A finger presses this key, with 20 N at most, to work a push-on push-off switch at the top front edge of a water dispenser; there are two in each, so 120,000 a year. With the datum on the switch's axis, level with the top cover, the switch has a 6 mm round plunger whose tip stands 4.5 mm up and travels 3 mm down; the opening's front edge is 21.3 mm ahead, in a panel 2.5 mm thick whose top is level with the datum, the cover begins 22 mm behind, neighbouring keys are 52 mm apart, and a drip rim below reaches up to 11 mm under the datum. The key must not come off when someone pulls at it, and splashes from changing the bottle will reach it.

ABS suits a visible, touched part and allows a light press fit, so the key is one small moulding with 2 mm walls.

It measures 49.5 × 42 mm, which leaves 2.5 mm to the next key. Its front stands 6.5 mm above the cover, and its back slopes down at 30° to end level with the cover. Its skirt reaches 5.5 mm below the datum, or 8.5 mm when pressed, and so clears the drip rim by 2.5 mm.

A 9 mm boss inside has a 6.4 mm socket, 6 mm deep, that grips the plunger by three pointed crush ribs along its depth, whose tips lie on a 5.9 mm circle. A plain 5.92 mm socket is too tight: with its 0.08 mm of interference and a friction of 0.2 the key takes some 180 N to press on, and the boss keeps a hoop stress of about 20 MPa, which can crack ABS in time. Socket and plunger may each be some 0.05 mm off size, which no plain bore with a light grip can take up; the rib tips yield by 0.1 mm at most and spare the boss. The grip is light, and at the loosest sizes the tips only touch the plunger, so a lip along the front edge reaches 0.9 mm under the panel. The key can rise only 1 mm before the lip stops it, and a straight pull can't take it off its switch.

The side walls have 3° of draft, and the core forms the hollow and the socket without slides.

CAD program (CadQuery, mm):

```python
"""Key.

The origin is on the switch's axis at the skirt's lower edge, 5.5 mm below the
datum; y runs to the back. TOP_Z (the cover) and KEY_Z (the origin) are heights
above the floor.
"""

from math import cos, radians, sin, tan
import cadquery as cq

DRAFT = 0.6
TOP_Z = 934
KEY_W = 49.5
KEY_D = 42
KEY_H = 12
KEY_Z = 928.5
KEY_RAKE = 30


def key_form(inset):
    """A key or its hollow; the back of it slopes down to the top cover."""
    outline = (
        cq.Sketch()
        .rect(KEY_W - 2 * inset, KEY_D - 2 * inset)
        .vertices()
        .fillet(2.5 - inset / 2)
    )
    form = cq.Workplane("XY").placeSketch(outline).extrude(KEY_H - inset, taper=3)
    if not inset:
        form = form.faces(">Z").edges().fillet(1.5)
    rake = cq.Plane(
        origin=(0, KEY_D / 2, TOP_Z - KEY_Z),
        xDir=(1, 0, 0),
        normal=(0, sin(radians(KEY_RAKE)), cos(radians(KEY_RAKE))),
    )
    above = cq.Workplane(rake).workplane(offset=-inset).rect(100, 100).extrude(30)
    return form.cut(above)


key = key_form(0).cut(key_form(2))

# the lip under the panel keeps the key on
lip = (
    cq.Workplane("XY", origin=(0, -KEY_D / 2, 0))
    .rect(KEY_W - 10, 2.4)
    .extrude(2, taper=DRAFT)
)
key = key.union(lip)

# socket for the switch
socket = cq.Solid.makeCone(
    9 / 2,
    9 / 2 - 6 * tan(radians(1)),
    6,
    pnt=cq.Vector(0, 0, KEY_H - 2),
    dir=cq.Vector(0, 0, -1),
)
key = key.union(cq.Workplane(obj=socket))
bore = cq.Workplane("XY", origin=(0, 0, KEY_H - 2 - 6)).circle(6.4 / 2).extrude(6)

# three pointed crush ribs stay in the bore; their tips lie on a 5.9 mm circle
rib = (
    cq.Workplane("XY", origin=(0, 0, KEY_H - 2 - 6))
    .polyline([(5.9 / 2, 0), (3.4, -0.26), (3.4, 0.26)])
    .close()
    .extrude(6)
)
for angle in (90, 210, 330):
    bore = bore.cut(rib.rotate((0, 0, 0), (0, 0, 1), angle))
key = key.cut(bore)

result = key
```
